- Chassis of a palm-sized indoor rover; 10,000 a year.
- Datum: floor, midway between the wheels; x right, y front, z up; mm.
- Four upright motors at (±6.1, ±19): cans 10 x 12, z 32.5 to 47.5. Gearboxes below have outward M1.6 threads at (±11.1, ±14.5, 16). Stall torque 20 mN·m.
- Wheels: diameter 37, axles z 18.5, inner faces x ±14.3, 6 mm hubs to x ±12.1.
- Circuit board: underside z 48.6, 21.5 wide from y -25.25 to 27.45, but 19.7 beside the screws; a tongue 9.1 wide runs on to y -26.3 under the slide switch. Ears to x ±18.8, screws at (±7.8, ±11.6), parts 2 deep beneath, 8.5 at (16, 0), where the battery plugs in.
- Battery: 18.5 x 36, upright, central, top z 45.4, pushed up with 10 N. Its protection board stands out to x -11; its leads come out on the right, to x 10.6, and run down and across to the plug.
- Battery cover: meets z 33.5; screws (8, 11), (-8, -11); pegs (8, -11), (-8, 11).
- Controller: 24 x 48, front at y 26, underside z 51.9, pushed forward onto the board's level pins at z 53.7 with its tail tilted up over the switch, then lowered; 100 g with add-ons.
- Brick pins 4.8 at x ±24, y 0 and ±8; M3 screws at (±16, ±16).

All four axles must share one height, so a single piece locates all four motors. At 10,000 a year that piece is an ABS moulding with a 1.8 mm deck and 0.6° draft.

Each motor can goes up into a pocket. Six ribs, 0.12 mm tight at the top and running out near the mouth, grip it on all four sides. A leg, 1.3 mm thick at its foot, reaches down beside each gearbox and takes its M1.6 screw, so the motor is held at both ends. The legs' feet need a slide on each side of the mould.

The battery stands between the motor pairs under a 1.2 mm roof, which separates it from the parts beneath the board.

Above the board, two rails carry ledges at z 51.9 for the controller, with gaps for the board's ears. A hood encloses the front, and two horns flank the rear.

The wings are cored from below, with a solid strip round the brick holes. The M3 screws get bosses for brass inserts, which outlast threads cut in ABS.

The part in build123d (millimetres):

```python
"""Frame."""

import math
from functools import cache
from build123d import *

WHEEL_D = 37
AXLE_Z = WHEEL_D / 2
WHEELBASE = 38
DECK_Z = 49
DRAFT = 0.6  # degrees, on all tall moulded faces
PIN_DRAFT = 0.8  # on round bosses and core pins
LEAD_IN = 0.3
WHEELS = {"front left": (-1, 1, 61), "front right": (1, 1, 40), "rear right": (1, -1, 18), "rear left": (-1, -1, 25)}
WALL = 1.8
BODY_X, BODY_Y, BODY_Z = 13.5, 26.9, 33.5  # half width, half length, underside
END_X, CORNER_Y = 12, 24.6  # ends of the body's corner chamfers
WING_X, WING_Y, WING_Z = 28, 23.8, 41.5
WING_TIP_Y = 13.6  # half length of the wing's outer face
WING_R, EDGE_R, CORNER_R = 2.5, 0.4, 1
BRICK_PITCH, BRICK_ROWS = 8, 48  # LEGO Technic pin holes
BRICK_D, BRICK_BORE_D, BRICK_BORE = 4.8, 6.4, 0.8
BEAM_X, BEAM_Y = 20.2, 11.8  # the solid strip round the brick holes
INSERT_PITCH, INSERT_D, INSERT_L, INSERT_SUNK = 32, 4, 4, 0.2
INSERT_BOSS_D, SCALLOP_D = 7, 6.4
RAIL_X, RAIL_Z, LEDGE_Z = 13.8, 52.5, 51.9  # the channel's walls, and the ledge that carries the controller
BAY_X, BAY_REAR_Y = 12.2, 22.4
CHANNEL_X, BULGE_X, BULGE_Y = 11, 10.1, (10, 13.8, 15.3)
PORT_GAP_Y = 8.9
HORN_Y, HORN_Z, HORN_FOOT_Y, HORN_IN_X = 28.3, 56.2, 22.2, 11.1
HOOD_Y, HOOD_Z, HOOD_FOOT_Y, HOOD_IN_Y = 29.2, 54.7, 24.6, 27.7
CHIN_Z = 45.3  # hood and horns run back into the body from here, at 45 degrees
END_WALL_Y = 25.5  # inner face of the wall at the switch
NOTCH_X, PANEL_DEPTH = 4.8, 0.2
POCKET_PLAY, CRUSH, CRUSH_RIB, CRUSH_Y, CRUSH_RAMP = 0.08, 0.12, 0.8, 2.7, 1.2  # motor pockets; six ribs grip each can
LEG_T, LEG_ROOT_Y, LEG_NECK_Y, LEG_TOE_Y = 1.3, 6.5, 9.5, 16.4  # a leg beside each gearbox, which is screwed to its foot
LEG_GAP, LEG_SWELL, FOOT_H, FOOT_HOLE_D, NOSE_ROOM_D = 0.2, 0.5, 4.6, 1.9, 7
WINDOW_X, WINDOW_Y = 8.8, 14.3  # openings under the board for motor tabs and pins
CELL_BAY_X, CELL_BAY_Y, LEAD_NOTCH_Y = 11.6, 11.4, 2.8
WELL_X, WELL_Y, WELL_DEPTH, EAR_WELL_Y, ROOF_T = 11, 9.2, 2, 6, 1.2  # the room for the parts under the board; its floor is the roof over the cell
POST_X, POST_Y, POST_Z = 19, 4.9, 31.5  # the guards between the wheels; the right one stands before the cell's plug and lead
BOSS_D, PILOT_D, PILOT_DEPTH = 3.8, 1.4, 5.8  # for ST1.7 screws
BOARD_SCREWS = [(x * 7.8, y * 11.6) for y in (1, -1) for x in (-1, 1)]
SADDLE_SCREWS, SADDLE_PEGS = ([(way * 8, way * end * 11) for way in (1, -1)] for end in (1, -1))
CORINGS, CORING_D = [(0, y) for y in (-24.3, -13.8, 13.8, 24.3)], 2.1  # thin the walls between the motors
PEG_D = 1.3
BOARD_SUNK = 0.4
BOARD_Z = DECK_Z - BOARD_SUNK
BOARD_PLAY = 0.25
EAR_X = 18.8
DOCK_PITCH = 2.54
DOCK_PINS = 8
DOCK_Y = 26.3
MOTOR_X = 6.1
GEARBOX_W, GEARBOX_T, GEARBOX_L, GEARBOX_FOOT = 12, 10, 18, 4
PILLAR_Y, PILLAR_Z = 4.5, -2.5
CAN_L = 15
CAN_Z = GEARBOX_L - GEARBOX_FOOT
MOTOR_TOP = CAN_Z + CAN_L
FIT = 0.1
SLOPE = math.tan(math.radians(DRAFT))
INSERTS = [(side * INSERT_PITCH / 2, end * INSERT_PITCH / 2) for side, end, _ in WHEELS.values()]
UNDER_DECK_Z = DECK_Z - WALL
OPENING_Z = BOARD_Z - WELL_DEPTH
ROOF_Z = OPENING_Z - ROOF_T
SEAT_Z = AXLE_Z + MOTOR_TOP
FOOT_X, FOOT_Y, FOOT_Z = MOTOR_X + GEARBOX_T / 2, WHEELBASE / 2 - PILLAR_Y, AXLE_Z + PILLAR_Z  # the mouth of a gearbox's inner pillar
LEG_Y = (WHEELBASE - GEARBOX_W) / 2 - LEG_GAP
FOOT_TOP = FOOT_Z + FOOT_H / 2


def both_sides(right):
    """A closed outline from its right half, listed from the rear to the front."""
    return [*right, *((-x, y) for x, y in reversed(right))]


def four_ways(quarter):
    """A closed outline from its front right quarter, listed toward the front."""
    return both_sides([*((x, -y) for x, y in reversed(quarter)), *quarter])


def prism(outline, z0, z1, lean=0.0):
    """An outline at z0, extruded to z1. It narrows toward z1 by lean degrees of draft, or widens if lean is negative."""
    with BuildPart() as part:
        with BuildSketch(Plane.XY.offset(z0)):
            Polygon(*outline, align=None)
        extrude(amount=z1 - z0)
        if lean:
            sides = [face for face in part.faces() if abs(face.normal_at().Z) < 0.5]
            draft(sides, Plane((0, 0, z0), z_dir=(0, 0, z1 - z0)), lean)
    return part.part


def block(x, y, z0, z1, lean=0.0):
    """A drafted block between two values of x and two of y."""
    return prism([(x[0], y[0]), (x[1], y[0]), (x[1], y[1]), (x[0], y[1])], z0, z1, lean)


def post(d, z0, z1, lean=PIN_DRAFT):
    """A round boss or core pin on the z axis, d across at z0, narrowing toward z1."""
    far = d / 2 - abs(z1 - z0) * math.tan(math.radians(lean))
    with BuildPart() as part:
        with BuildSketch(Plane.XZ):
            Polygon((0, z0), (d / 2, z0), (far, z1), (0, z1), align=None)
        revolve(axis=Axis.Z)
    return part.part


def mouth(d, z, way, size=LEAD_IN):
    """The lead-in chamfer of a hole that starts at z and runs along way (1 or -1)."""
    return post(d + 2 * size, z, z + way * (size + 0.1), 45)


def upright(edge):
    """True for an edge that runs along the pull, give or take the draft."""
    return abs(edge.tangent_at(0.5).Z) > 0.99


def flatted(d, across):
    """The section of an N20 can: a circle with two flats."""
    with BuildSketch() as section:
        Circle(d / 2)
        Rectangle(across, d + 1, mode=Mode.INTERSECT)
    return section.sketch.face()


def motor_pocket():
    """The room for the front right motor's can, with its lead-in, less six ribs: two on each flat and one on each round side."""
    bottom = POCKET_PLAY + (SEAT_Z - BODY_Z) * SLOPE
    stations = [(BODY_Z - 0.1, bottom + LEAD_IN + 0.1), (BODY_Z + LEAD_IN, bottom), (SEAT_Z, POCKET_PLAY)]
    with BuildPart() as pocket:
        loft([Pos(0, 0, z) * flatted(GEARBOX_W + 2 * play, GEARBOX_T + 2 * play) for z, play in stations], ruled=True)
        with BuildSketch(Plane.XZ, mode=Mode.PRIVATE) as section:
            Polygon((-CRUSH, SEAT_Z), (0, BODY_Z + CRUSH_RAMP), (1, BODY_Z), (1.5, BODY_Z), (1.5, SEAT_Z), align=None)
        rib = extrude(section.sketch, amount=CRUSH_RIB / 2, both=True, mode=Mode.PRIVATE)
        add([Rot(0, 0, turn) * Pos(GEARBOX_T / 2, y) * rib for turn in (0, 180) for y in (-CRUSH_Y, CRUSH_Y)], mode=Mode.SUBTRACT)
        add([Rot(0, 0, turn) * Pos(GEARBOX_W / 2, 0) * rib for turn in (90, 270)], mode=Mode.SUBTRACT)
        # the rib above the leg's foot runs on into the corner, so that the core passes the foot, which is its lead-in
        with BuildSketch(Plane.XZ.offset(CRUSH_Y - CRUSH_RIB / 2)):
            with Locations((GEARBOX_T / 2, 0)):
                Polygon((-CRUSH, SEAT_Z), (0, BODY_Z + CRUSH_RAMP), (0, BODY_Z - 1), (1.5, BODY_Z - 1), (1.5, SEAT_Z), align=None)
        extrude(amount=GEARBOX_W / 2, mode=Mode.SUBTRACT)
    return pocket.part


def leg_face(z):
    """The x of a leg's drafted inner face, which meets the gearbox at the top of the foot."""
    return FOOT_X + (FOOT_TOP - z) * SLOPE


def leg():
    """The front right leg. Its foot lies flat on the gearbox's outer plate, clear of the wheel's nose."""
    sole, outside = FOOT_Z - FOOT_H / 2, FOOT_X + LEG_T
    with BuildPart() as part:
        with BuildSketch(Plane.YZ.offset(leg_face(ROOF_Z))):
            Polygon((LEG_ROOT_Y, BODY_Z), (LEG_NECK_Y, sole), (LEG_TOE_Y, sole), (LEG_TOE_Y, FOOT_TOP), (LEG_Y, FOOT_TOP), (LEG_Y, BODY_Z), align=None)
            with Locations((WHEELBASE / 2, AXLE_Z)):
                Circle(NOSE_ROOM_D / 2, mode=Mode.SUBTRACT)
            with Locations((FOOT_Y, FOOT_Z)):
                Circle(FOOT_HOLE_D / 2, mode=Mode.SUBTRACT)
        extrude(amount=2 * LEG_T)
        with BuildSketch(Plane.XZ):
            inside = [(leg_face(BODY_Z), BODY_Z), (leg_face(sole + LEAD_IN), sole + LEAD_IN), (leg_face(sole) + LEAD_IN, sole)]
            Polygon(*inside, (outside, sole), (outside, FOOT_TOP), (outside + LEG_SWELL, BODY_Z), align=None)
        extrude(amount=WHEELBASE, both=True, mode=Mode.INTERSECT)
    return part.part


def four_corners(part):
    """A feature of the front right corner, mirrored into all four."""
    pair = [part, mirror(part, about=Plane.XZ, mode=Mode.PRIVATE)]
    return [*pair, *(Rot(0, 0, 180) * one for one in pair)]


def deck_openings():
    """The well for the parts under the board, open under each ear, and the openings for the motor tabs, the switch pins and the dock pins."""
    dock_x, dock_y = DOCK_PITCH * DOCK_PINS / 2, DOCK_Y - 1.5
    return [
        prism(four_ways([(POST_X, EAR_WELL_Y), (WELL_X, EAR_WELL_Y), (WELL_X, WELL_Y)]), OPENING_Z, BOARD_Z),
        block((-WINDOW_X, WINDOW_X), (-END_WALL_Y + 0.5, -WINDOW_Y), OPENING_Z, BOARD_Z),
        prism(both_sides([(WINDOW_X, WINDOW_Y), (WINDOW_X, dock_y), (dock_x, dock_y), (dock_x, DOCK_Y + 1)]), OPENING_Z, BOARD_Z),
    ]


def wings():
    """Both wings as one slab, rounded along the slanted edges and cored from below."""
    corner_x, beyond, slant = WING_X - (WING_Y - WING_TIP_Y), 4, WALL * math.sqrt(2)
    with BuildPart() as slab:
        add(prism(four_ways([(WING_X + beyond, WING_TIP_Y - beyond), (corner_x, WING_Y)]), WING_Z, DECK_Z, DRAFT))
        fillet(slab.edges().filter_by(upright).filter_by(lambda edge: abs(edge.center().X) < WING_X), WING_R + 0.5)
        fillet(slab.edges().group_by(Axis.Z)[-1], WING_R)
        add(block((-WING_X, WING_X), (-HOOD_Y, HOOD_Y), WING_Z, DECK_Z + 1, DRAFT), mode=Mode.INTERSECT)
        for tip in (slab.faces().sort_by(Axis.X)[0], slab.faces().sort_by(Axis.X)[-1]):
            fillet([edge for edge in tip.edges() if edge.center().Z > WING_Z + 0.1], EDGE_R)
        nose_y = BEAM_Y + 2.5
        nose_x = WING_X + WING_TIP_Y - slant - nose_y
        add(prism(four_ways([(BEAM_X, BEAM_Y), (nose_x, BEAM_Y), (nose_x, nose_y), (corner_x + WALL - slant, WING_Y - WALL)]), WING_Z, UNDER_DECK_Z, DRAFT), mode=Mode.SUBTRACT)
        with Locations(*INSERTS):
            add(post(INSERT_BOSS_D, UNDER_DECK_Z, WING_Z + 1))
    return slab.part


def motor_body():
    """The block that takes the four motors and the cell."""
    with BuildPart() as body:
        add(prism(four_ways([(BODY_X, CORNER_Y), (END_X, BODY_Y)]), RAIL_Z, BODY_Z, DRAFT))
        fillet(body.edges().filter_by(upright), CORNER_R)
        split(bisect_by=Plane.XY.offset(DECK_Z), keep=Keep.BOTTOM)
    return body.part


def ear_room():
    """The gap in each rail, and the recess in each wing, for the ears of the board."""
    return block((-EAR_X - BOARD_PLAY, EAR_X + BOARD_PLAY), (-PORT_GAP_Y, PORT_GAP_Y), BOARD_Z, HORN_Z, -DRAFT)


def channel_walls():
    """The two rails with their horns, and the hood round the dock, before the channel is cut."""
    run = CHIN_Z - WING_Z
    with BuildPart() as rails:
        with BuildSketch(Plane.YZ):
            Polygon((run - HORN_Y, WING_Z), (HOOD_Y - run, WING_Z), (HOOD_Y + 1, CHIN_Z + 1), (HOOD_Y + 1, HOOD_Z), (HOOD_IN_Y - 0.3, HOOD_Z), (HOOD_FOOT_Y, RAIL_Z),
                    (-HORN_FOOT_Y, RAIL_Z), (-HORN_Y - 1, HORN_Z + (HORN_Z - RAIL_Z) / (HORN_Y - HORN_FOOT_Y)), (-HORN_Y - 1, CHIN_Z + 1), align=None)
        extrude(amount=RAIL_X + 1, both=True)
        add(block((-RAIL_X, RAIL_X), (-HORN_Y, HOOD_Y), WING_Z, HORN_Z + 1, DRAFT), mode=Mode.INTERSECT)
        add(ear_room(), mode=Mode.SUBTRACT)
        add(block((-WING_X, WING_X), (WALL - WING_Y, WING_Y - WALL), WING_Z, UNDER_DECK_Z, DRAFT), mode=Mode.SUBTRACT)
        seen = rails.edges().filter_by(lambda edge: edge.center().Z > DECK_Z and edge.bounding_box().size.X < 1)
        fillet([*seen, rails.edges().group_by(Axis.Z)[-1][0], rails.edges().filter_by(Axis.X).filter_by(lambda edge: edge.center().Z > RAIL_Z).sort_by(Axis.Y)[-1]], EDGE_R)
    return rails.part


def between_horns():
    """The room behind the rear wall, between the horns."""
    return block((-HORN_IN_X, HORN_IN_X), (-2 * HORN_Y, -BODY_Y), RAIL_Z, BODY_Z - 1, -DRAFT)


@cache
def make_frame():
    top = HORN_Z + 1
    with BuildPart() as frame:
        add(wings())
        add(motor_body())
        add(channel_walls())
        add(between_horns(), mode=Mode.SUBTRACT)

        # channel for the board, ledge for the controller, notch for the switch
        near, far, ramp = BULGE_Y
        side = [(BAY_X, PORT_GAP_Y - 0.5), (BULGE_X, near), (BULGE_X, far), (CHANNEL_X, ramp)]
        rear = [(CHANNEL_X, -END_WALL_Y), *((x, -y) for x, y in reversed(side))]
        with BuildPart(mode=Mode.SUBTRACT) as channel:
            add(prism(both_sides([*rear, *side, (CHANNEL_X, HOOD_IN_Y)]), BOARD_Z, top, -DRAFT))
            fillet(channel.edges().filter_by(upright).filter_by(lambda edge: abs(edge.center().Y) > HORN_FOOT_Y), CORNER_R)
        add(ear_room(), mode=Mode.SUBTRACT)
        add(block((-HORN_IN_X, HORN_IN_X), (-HORN_Y - 1, -HORN_FOOT_Y + 1), RAIL_Z, top, -DRAFT), mode=Mode.SUBTRACT)
        with BuildPart(mode=Mode.SUBTRACT) as bay:
            with BuildSketch(Plane.YZ):
                Polygon((-BAY_REAR_Y, LEDGE_Z), (HOOD_IN_Y - 0.9, LEDGE_Z), (HOOD_IN_Y - 0.8, top), (LEDGE_Z - top - BAY_REAR_Y, top), align=None)
            extrude(amount=BAY_X, both=True)
            fillet(bay.edges().filter_by(upright).group_by(Axis.Y)[-1], 2 * CORNER_R)
        add(block((-NOTCH_X, NOTCH_X), (-HORN_Y, -HORN_FOOT_Y), BOARD_Z, top, -DRAFT), mode=Mode.SUBTRACT)
        with Locations((0, PANEL_DEPTH)):
            add(between_horns() & block((-NOTCH_X, NOTCH_X), (-40, 0), BODY_Z - 1, BOARD_Z + 0.01), mode=Mode.SUBTRACT)

        # inserts and brick holes
        with Locations(*INSERTS):
            add(post(SCALLOP_D, DECK_Z, top, -DRAFT), mode=Mode.SUBTRACT)
            add(post(INSERT_D, DECK_Z, DECK_Z - INSERT_SUNK - INSERT_L), mode=Mode.SUBTRACT)
            add(post(INSERT_D - 0.8, DECK_Z, WING_Z), mode=Mode.SUBTRACT)
            add(mouth(INSERT_D, DECK_Z, -1), mode=Mode.SUBTRACT)
        with GridLocations(BRICK_ROWS, BRICK_PITCH, 2, 3):
            waist = (DECK_Z + WING_Z) / 2
            add([post(BRICK_D, waist, DECK_Z, -PIN_DRAFT), post(BRICK_D, waist, WING_Z, -PIN_DRAFT)], mode=Mode.SUBTRACT)
            add(post(BRICK_BORE_D, DECK_Z, DECK_Z - BRICK_BORE), mode=Mode.SUBTRACT)
            add(post(BRICK_BORE_D, WING_Z, WING_Z + BRICK_BORE), mode=Mode.SUBTRACT)

        # bay for the upright cell between the motor pairs, its screw bosses, the notch for its lead, and the two guards
        step, inside = LEG_ROOT_Y - 1, leg_face(ROOF_Z)
        add(prism(four_ways([(CELL_BAY_X, step - 1), (inside, step), (inside, CELL_BAY_Y)]), ROOF_Z, BODY_Z, -DRAFT), mode=Mode.SUBTRACT)
        with Locations(*BOARD_SCREWS, *SADDLE_SCREWS, *SADDLE_PEGS):
            add(post(BOSS_D, ROOF_Z, BODY_Z))
        add(block((WELL_X - 1, BODY_X + 1), (-LEAD_NOTCH_Y, LEAD_NOTCH_Y), BODY_Z, WING_Z, DRAFT), mode=Mode.SUBTRACT)
        with PolarLocations(0, 2):
            add(block((POST_X, POST_X + WALL), (-POST_Y, POST_Y), UNDER_DECK_Z, POST_Z, DRAFT))

        # pockets and legs for the motors
        add(four_corners(Pos(MOTOR_X, WHEELBASE / 2) * motor_pocket()), mode=Mode.SUBTRACT)
        add(four_corners(leg()))

        add(deck_openings(), mode=Mode.SUBTRACT)
        with Locations(*BOARD_SCREWS):
            add([post(PILOT_D, BOARD_Z, BOARD_Z - PILOT_DEPTH), mouth(PILOT_D, BOARD_Z, -1)], mode=Mode.SUBTRACT)
        with Locations(*SADDLE_PEGS):
            add([post(PEG_D + FIT, BODY_Z, BODY_Z + PILOT_DEPTH), mouth(PEG_D + FIT, BODY_Z, 1)], mode=Mode.SUBTRACT)
        with Locations(*SADDLE_SCREWS):
            add([post(PILOT_D, BODY_Z, BODY_Z + PILOT_DEPTH), mouth(PILOT_D, BODY_Z, 1)], mode=Mode.SUBTRACT)
        with Locations(*CORINGS):
            add(post(CORING_D, BODY_Z, OPENING_Z - WALL), mode=Mode.SUBTRACT)
    return frame.part


result = make_frame()
```
